Design the arm that carries one castor of a rolling table. Five identical arms sit at 72° round a steel column of 60 mm diameter and are welded to it. Radii are from the column's axis, heights from the floor.

The castor's stem stands at radius 420 mm. It screws into a steel bush of 16 mm diameter, turned down to 7.8 mm at its upper end, which is welded into the arm from below and above. The bush's length will follow your arm. The arm's underside is at 76 mm; its top may not pass 150 mm, and its tip may not pass radius 500 mm. If the arm is hollow, a bought plug closes the tip and needs 17 mm of depth.

When a person perches on the parked table, on a flat floor, the castor pushes up with 740 N at radius 398 mm. When the table rolls, a threshold can push with 360 N, horizontally at the floor. We build 1,500 arms a year, for indoor use.

Bending at the column decides the section: 740 N x (398 - 30) mm = 272 N m. A mild steel box tube of 50 x 30 x 1.5 mm, set on edge, has a section modulus of about 3.0 cm³, so it sees 90 MPa against 235. Its top comes to 126 mm above the floor.

The width is limited by the neighbours. Five arms round a 60 mm column can be at most 35 mm wide before they meet; 30 mm leaves a vee for the weld.

The tube is sawn, then notched and drilled on a mill in one set-up. The notch has the column's own 30 mm radius, so the weld gap is small all round. At 420 mm the lower wall has a 16.5 mm hole for the bush and the upper wall an 8 mm hole for its thin end, so both walls hold the castor upright. The tube ends at 450 mm, which leaves 22 mm beyond the bush for the plug.

CAD program (FreeCAD, mm):

```python
"""Arm. Along x from the column's axis, notched to sit on the column. z = 0 is at half the arm's height, 101 mm above the floor."""

import FreeCAD as App
import Part
from FreeCAD import Vector

COLUMN_D = 60
ARM_W, ARM_H, ARM_R = 30, 50, 3
ARM_WALL = 1.5
REACH = 450  # from the column's axis to the end of an arm's tube
CASTOR_CIRCLE = 420  # radius to the castor stems
SOCKET_HOLE = 16.5
SPIGOT_HOLE = 8


def rounded_bar(width, height, radius):
    bar = Part.makeBox(REACH, width, height, Vector(0, -width / 2, -height / 2))
    long_edges = [e for e in bar.Edges if abs(e.tangentAt(e.FirstParameter).x) > 0.9]
    return bar.makeFillet(radius, long_edges)


tube = rounded_bar(ARM_W, ARM_H, ARM_R).cut(
    rounded_bar(ARM_W - 2 * ARM_WALL, ARM_H - 2 * ARM_WALL, ARM_R - ARM_WALL)
)

# turned so that the cylinder's seam stays clear of the notch
column = Part.makeCylinder(COLUMN_D / 2, ARM_H, Vector(0, 0, -ARM_H / 2))
column = column.rotated(Vector(0, 0, 0), Vector(0, 0, 1), 180)

socket = Part.makeCylinder(SOCKET_HOLE / 2, ARM_H / 2, Vector(CASTOR_CIRCLE, 0, -ARM_H / 2))
spigot = Part.makeCylinder(SPIGOT_HOLE / 2, ARM_H / 2, Vector(CASTOR_CIRCLE, 0, 0))

result = tube.cut(column).cut(socket).cut(spigot)
Part.show(result)
```
